- One sits at each end of a rod and raises a column by its rack. The two columns carry the ends of one rake, so neither may lag.
- The rod is 4.96 mm thick with a flat 2.0 mm from its axis. Datum: the outer end of the rod's bush. The flat starts 0.6 mm out, and a clip stands at 9.1 mm.
- Rack: module 1.5, 20 degrees, pitch line 12 mm from the rod's axis, from 0.6 to 8.6 mm.
- At one end, a 12-tooth PA6 motor gear also meshes with it, 21 mm from the rod's axis. The same part must serve both ends.
- Load: at most 56 N at the teeth; 60 mm of stroke.
- Some dust, no regular oiling.
- 60,000 a year.

A pitch line 12 mm out at module 1.5 means 16 teeth. I make the face 8 mm, as wide as the rack. With 56 N at the tip of one tooth, its root sees about 29 MPa, comfortable for acetal, which also slides dry on the PA6 gear.

The bore matters more than the teeth. A loose D fit would let the far column start late and tilt the rake. So the bore is 4.88 mm, 0.08 mm tight on the rod, with its flat set in by 0.04 mm, and the pinion is pressed on. With the bush on one side and the clip on the other, it can't walk off either.

A solid blank this size would shrink unevenly and pull the teeth out of round. I core it from both faces, leaving a 10 mm hub, a 2.4 mm web and a rim about 2.2 mm thick under the teeth.

The model, in build123d:

```python
"""Lift pinion, on the rod's axis. z = 0 is its face toward the bush, 0.6 mm out from the bush's outer end; +z points to the clip."""

import math
from build123d import *

CUT = Mode.SUBTRACT
DRAFT = 1.0
PRESS = 0.08
MODULE = 1.5
PINION_TEETH = 16
FACE = 8
BACKLASH = 0.2
HUB_D = 10
SHAFT_PLAY = 0.04
ROD_D = 5
ROD_FLAT = 2.0


def tan(degrees):
    return math.tan(math.radians(degrees))


def polar(r, degrees, about=(0, 0)):
    return (about[0] + r * math.cos(math.radians(degrees)), about[1] + r * math.sin(math.radians(degrees)))


def rect(x0, x1, y0, y1, r=0.0):
    (x0, x1), (y0, y1) = sorted((x0, x1)), sorted((y0, y1))
    return [(x0, y0, r), (x1, y0, r), (x1, y1, r), (x0, y1, r)]


def outline(corners, inset=0.0, z=0.0, plane=Plane.XY):
    """A sketch through corners (x, y, radius), taken anticlockwise and set in by inset."""
    points, turns = [Vector(x, y, z) for x, y, _ in corners], []
    for k, (point, (_, _, r)) in enumerate(zip(points, corners)):
        u, v = (point - points[k - 1]).normalized(), (points[(k + 1) % len(points)] - point).normalized()
        left, cosine = math.copysign(1, u.cross(v).Z), u.dot(v)
        point += Vector(-u.Y - v.Y, u.X + v.X) * (inset / (1 + cosine))
        r, half = r and max(r - left * inset, 0.2), math.acos(cosine) / 2
        turns.append((point - u * r * math.tan(half), point + (v - u).normalized() * r * (1 / math.cos(half) - 1), point + v * r * math.tan(half), r))
    edges = []
    for k, (start, middle, end, r) in enumerate(turns):
        if (start - turns[k - 1][2]).length > 1e-6:
            edges.append(Edge.make_line(turns[k - 1][2], start))
        if r:
            edges.append(Edge.make_three_point_arc(start, middle, end))
    return Face(Wire(edges)).moved(plane.location)


def prism(corners, z0, z1, draft=DRAFT, inset=0.0, plane=Plane.XY):
    """The outline at z0, drawn to z1 and narrowing by draft on the way."""
    first = outline(corners, inset, z0, plane)
    if not draft:
        return Solid.extrude(first, plane.z_dir * (z1 - z0))
    return Solid.make_loft([first.outer_wire(), outline(corners, inset + abs(z1 - z0) * tan(draft), z1, plane).outer_wire()], ruled=True)


def cone(at, d, z0, z1, draft=0.0, plane=Plane.XY):
    """A round of diameter d at z0, drawn to z1 and narrowing by draft on the way."""
    foot = Plane(plane.from_local_coords((*at, z0)), x_dir=plane.x_dir, z_dir=plane.z_dir * math.copysign(1, z1 - z0))
    return Solid.make_cone(d / 2, d / 2 - abs(z1 - z0) * tan(draft), abs(z1 - z0), foot) if draft else Solid.make_cylinder(d / 2, abs(z1 - z0), foot)


def bosses(places, d, z0, z1, draft=DRAFT, mode=Mode.ADD, plane=Plane.XY):
    """Feature: round bosses."""
    add([cone(at, d, z0, z1, draft, plane) for at in places], mode=mode)


def holes(places, d, z0, z1, draft=0.0, plane=Plane.XY):
    """Feature: round holes from the mouth at z0."""
    bosses(places, d, z0, z1, draft, CUT, plane)


def gear_outline(teeth, module, backlash, r=None, shift=0.0, kept=None, inset=0.0):
    """Involute teeth of 20 degrees, one of them on +x; kept: a sector of so many teeth from that one on, which reaches to the centre."""
    r = r or teeth * module / 2
    base, root, tip = r * math.cos(math.radians(20)), r + (shift - 1.25) * module - inset, r + (shift + 1) * module - inset
    involute = lambda at: math.degrees(math.tan(a := math.acos(min(base / at, 1))) - a)
    half = lambda at: 90 / teeth + math.degrees((shift * module * tan(20) - backlash / 2 - inset) / r) + involute(r) - involute(at)
    foot, edges = max(base, root + 0.3), []
    for k in range(kept or teeth):
        on = lambda at, side: polar(at, 360 * k / teeth + side * half(max(at, foot)))
        after, waist = polar(root, 360 * (k + 1) / teeth - half(foot)), (foot + 2 * r + tip) / 4
        edges += [Edge.make_line(on(root, -1), on(foot, -1)), Edge.make_three_point_arc(on(foot, -1), on(waist, -1), on(tip, -1)), Edge.make_three_point_arc(on(tip, -1), on(tip, 0), on(tip, 1)),
                  Edge.make_three_point_arc(on(tip, 1), on(waist, 1), on(foot, 1)), Edge.make_line(on(foot, 1), on(root, 1)), Edge.make_three_point_arc(on(root, 1), polar(root, 360 * (k + 0.5) / teeth), after)]
    if kept:
        before = polar(root, half(foot) - 360 / teeth)
        edges += [Edge.make_line(after, (0, 0)), Edge.make_line((0, 0), before), Edge.make_three_point_arc(before, polar(root, -180 / teeth), edges[0] @ 0)]
    return Face(Wire(edges))


def spur(teeth, module, bore, flat, hub=0.0, hub_bore=None):
    """A moulded gear with a D bore, its flat toward +x; the shaft enters at z = 0, or through a round hub_bore."""
    keyed = FACE - 0.5 if hub_bore else FACE + hub
    with BuildPart() as gear:
        extrude(gear_outline(teeth, module, BACKLASH * module), amount=FACE)
        rim = (teeth - 2.5) * module - 4.4
        if rim > HUB_D + 3:  # cored to an even wall
            for z0, z1 in ((0, FACE / 2 - 1.2), (FACE, FACE / 2 + 1.2)):
                add(cone((0, 0), rim, z0, z1, DRAFT) - cone((0, 0), HUB_D, z0, z1, -DRAFT), mode=CUT)
        if hub:
            bosses([(0, 0)], HUB_D, FACE, FACE + hub)
        add(cone((0, 0), bore, 0, keyed) & prism(rect(-bore, flat, -bore, bore), 0, keyed, 0), mode=CUT)
        if hub_bore:
            holes([(0, 0)], hub_bore, FACE + hub, keyed, 0.8)
            holes([(0, 0)], hub_bore + 0.8, FACE + hub, FACE + hub - 0.5, 45)
        else:
            holes([(0, 0)], bore + 0.8, 0, 0.5, 45)
    return gear.part


ROD_BORE = (ROD_D - SHAFT_PLAY - PRESS, ROD_FLAT - PRESS / 2)  # tight on the rod, so that both columns rise together

result = spur(PINION_TEETH, MODULE, *ROD_BORE)
```
